Each side of a prosthetic knee ends in a round metal housing that holds a greased bearing. On one side it also holds a small sensor board, which reads a magnet on the shaft. Design the closure, one for both sides, 6,000 a year.

Measured from the housing's outer rim:
- bore 22 mm, 3 mm deep; rim 26 mm in outside diameter;
- the board fills the deepest 1 mm, and its solder joints, within an 18 mm circle, stand up to 2 mm above it;
- a notch in the rim, 5 mm wide and 1.2 mm deep, admits a blade;
- a recess of 26.5 mm diameter in the shin's side surrounds the rim, which stands 1.2 mm beyond that side at its widest.

It must keep out dust and drips, come off for service, and not disturb the magnet's field. Trousers slide over it, so it may stand out 2.5 mm at most, without a sharp edge.

A press fit closes the bore without screws, for which there is no room. The spigot is 22.04 mm in a 22 mm bore. It is 1.7 mm long, which leaves 0.3 mm over the board. A length of 2 mm would leave no gap: a board that is 0.1 mm too thick would be squeezed, or hold the flange off the rim. The lead-in takes only 0.2 mm of the spigot, so 0.3 mm of full diameter is left to seal below the notch. A 26 mm flange covers the rim and lies over the notch, where a blade can lift it.

The material must be non-magnetic and hold a press fit; 6061 aluminium does both, and the shape is plain turning from bar.

The inside is hollowed to 19 mm diameter, 0.3 mm past the rim plane. Over the board that gives 2.3 mm of height for joints of up to 2 mm, and leaves a 0.9 mm roof. The flange adds 1.2 mm to the rim's 1.2 mm, so the cap stands out 2.4 mm from the shin's side at its widest, of the 2.5 mm allowed. Its face is bevelled by 0.6 mm over the last 3 mm of radius. The bevel alone would meet the flange's side in a sharp corner of 101°, which can catch cloth, so that corner is rounded to 0.3 mm radius. The side without a board takes the same cap.

The model, in build123d:

```python
"""Pivot cap. z runs outward from the middle of the knee; the housing's rim lies at z = 37.7."""

import math
from build123d import *

UP = (Align.CENTER, Align.CENTER, Align.MIN)
EDGE = 0.4  # usual lead-in on turned edges; this cap takes 0.2
INSERT_END = 37.7
CAP_D = 26
ANGLE_SEAT_D = 22
ANGLE_BOARD_T = 1
CAP_T = 1.2
CAP_PRESS = 0.04
BOARD_GAP = 0.3  # between the board and the spigot, for a board that is too thick
CAP_ROUND = 0.3  # radius where the bevel meets the flange's side, for cloth to slide over


def steps(start, *lengths, bore=False, edge=EDGE):
    """A turned outline (r, z) from z = start through (diameter, z at its end), with its outside corners chamfered."""
    points, way = [], -1 if bore else 1
    for k, (d, end) in enumerate(lengths):
        r, begin = d / 2, lengths[k - 1][1] if k else start
        low = min(edge, way * (d - lengths[k - 1][0]) / 2) if k else edge
        high = min(edge, way * (d - lengths[k + 1][0]) / 2) if k + 1 < len(lengths) else edge
        points += [(r - way * low, begin), (r, begin + low)] if low > 0 else [(r, begin)]
        points += [(r, end - high), (r - way * high, end)] if high > 0 else [(r, end)]
    return [p for k, p in enumerate(points) if not k or math.dist(p, points[k - 1]) > 1e-6]


def half_section(outside, inside=()):
    """The face that is revolved about z: between a rising outside outline and a rising bore, or the axis."""
    inside = list(inside) or [(0, outside[0][1]), (0, outside[-1][1])]
    return Plane.XZ * Face(Wire.make_polygon([*outside, *inside[::-1]]))


ANGLE_BOARD_X = 34.7
CAP_HOLLOW_D, CAP_HOLLOW_Z = 19, INSERT_END + 0.3  # room for the solder joints
PIVOT_CAP = steps(ANGLE_BOARD_X + ANGLE_BOARD_T + BOARD_GAP, (ANGLE_SEAT_D + CAP_PRESS, INSERT_END), (CAP_D, INSERT_END + CAP_T), edge=0.2)[:-2] + [(CAP_D / 2, INSERT_END + CAP_T / 2), (CAP_D / 2 - 3, INSERT_END + CAP_T)]

with BuildPart() as cap:
    revolve(half_section(PIVOT_CAP), Axis.Z)
    fillet(cap.edges().filter_by(GeomType.CIRCLE).sort_by(Axis.Z)[-2], CAP_ROUND)  # the bevel's outer edge
    Cylinder(CAP_HOLLOW_D / 2, CAP_HOLLOW_Z, align=UP, mode=Mode.SUBTRACT)

result = cap.part
```
